Background: in the flank of a flooded underwater vehicle, a hatch closes an opening 444 mm long. This piece, behind the opening's upper edge, gives the hatch a seat and its screws a thread.

Requirements:

- Datum: centre of the hull's upper arc, at the middle of the opening; angles from the top.
- The hull's inside has a radius of 115 mm and is 4 mm thick, in phenolic laminate. Its edge lies at 39° on the inside, the hatch's edge at 40°.
- Two M5 screws, 16 mm long, come through the 4 mm hatch at 46°, 77 mm to each side of the middle.
- Foam blocks slide past: keep within 13 mm of the hull's inside, and within a width of 50 mm centred on 42°.
- Sea water. No screw heads may show on the hull.
- 50 a year.

With no screw heads allowed outside, the ledge is bonded to the hull. I take the hull's own phenolic laminate, so that both sides of the glue swell and stretch alike. It is sawn from a moulded curved strip, which already fits the 115 mm radius.

The strip spans 16°, or 32 mm. Centred on 42°, it has about 11 mm under the hull for glue and 20 mm under the hatch. At 436 mm it runs along nearly the whole opening.

Ten millimetres of thickness gives the M5 screws two diameters of thread and stays inside the 13 mm allowed. The threads go right through, since the screws reach 12 mm past the hatch. They lie 4° off the strip's middle, under the hatch. Tightening them squeezes hatch and ledge together and doesn't pull on the glue.

The model, in build123d:

```python
"""Side ledge. Its origin is the centre of the hull's upper arc, at the middle of the opening.

It is drawn turned by 42 degrees, so that its middle points to +Z; the hatch lies toward -Y.
"""

import math
from typing import NamedTuple
from build123d import *

HULL_R = 119
WALL = 4
INNER_R = HULL_R - WALL
SIDE_SCREW_PITCH = 154
LEDGE_T, LEDGE_SPAN, LEDGE_SCREW = 10, 16, 4  # thickness; degrees across; degrees from its middle to the screws
SIDE_LEDGE_L = 436
PITCH = {2: 0.4, 3: 0.5, 4: 0.7, 5: 0.8, 6: 1, 8: 1.25, 10: 1.5, 12: 1.75, 16: 2}  # ISO 261 coarse
POINT = 0.18  # height of a 140 degree drill point, over its diameter


class Holes(NamedTuple):
    """Like holes. Each spot lies on the face where the hole starts, or where a head bears, with +Z pointing out."""

    spots: list
    d: float
    depth: float
    pitch: float = 0
    blind: bool = False
    sink: float = 0
    counter: tuple = ()  # diameter, and height above the spot
    reamed: bool = False

    @property
    def drill_d(self):
        return round(self.d - self.pitch + 0.001, 1) if self.pitch else self.d

    @property
    def drill_depth(self):
        return self.depth + 2 * self.pitch * self.blind


def tapped(spots, m, depth, blind=True, pitch=0):
    return Holes(spots, m, depth, pitch or PITCH[m], blind)


def turned(points):
    """The half section through (radius, z) corners; a third number bends the way to that corner to this radius."""
    with BuildSketch(Plane.XZ) as half:
        with BuildLine():
            for a, b in zip(points, [*points[1:], points[0]]):
                if len(b) > 2:
                    RadiusArc(a[:2], b[:2], b[2])
                elif math.dist(a[:2], b) > 1e-6:
                    Line(a[:2], b)
        make_face()
    return half.sketch


def drill(table):
    """Takes the holes of a table out of the piece that is being built."""
    for h in table:
        r, top = h.d / 2, max(h.sink, h.counter[0] if h.counter else 0, h.d) / 2
        mouth = [(top, h.counter[1] if h.counter else 0.3), (top, 0), (r, r - top if h.sink else 0)]
        foot = [(h.drill_d / 2, -h.depth), (h.drill_d / 2, -h.drill_depth), (0, -h.drill_depth - POINT * h.drill_d)] if h.blind else [(0, -h.depth)]
        with BuildPart(mode=Mode.PRIVATE) as bit:
            revolve(turned([(0, mouth[0][1]), *mouth, (r, -h.depth), *foot]), Axis.Z)
        with Locations(*h.spots):
            add(bit.part, rotation=(0, 0, 37), mode=Mode.SUBTRACT)


def ledge_section():
    with BuildSketch(Plane.YZ) as s:
        with BuildLine():
            outer, inner = (CenterArc((0, 0), r, 90 - LEDGE_SPAN / 2, LEDGE_SPAN) for r in (INNER_R, INNER_R - LEDGE_T))
            Line(outer @ 0, inner @ 0)
            Line(outer @ 1, inner @ 1)
        make_face()
    return s.sketch


def ledge_holes(pitch, angle, m=5):
    return [tapped([Pos(s * pitch / 2, 0, 0) * Rot(-angle, 0, 0) * Pos(0, 0, INNER_R) for s in (-1, 1)], m, LEDGE_T + 0.5, blind=False)]


SIDE_LEDGE_HOLES = ledge_holes(SIDE_SCREW_PITCH, -LEDGE_SCREW)
length = SIDE_LEDGE_L
holes = SIDE_LEDGE_HOLES

with BuildPart() as p:
    extrude(ledge_section(), length / 2, both=True)
    drill(holes)

result = p.part
```
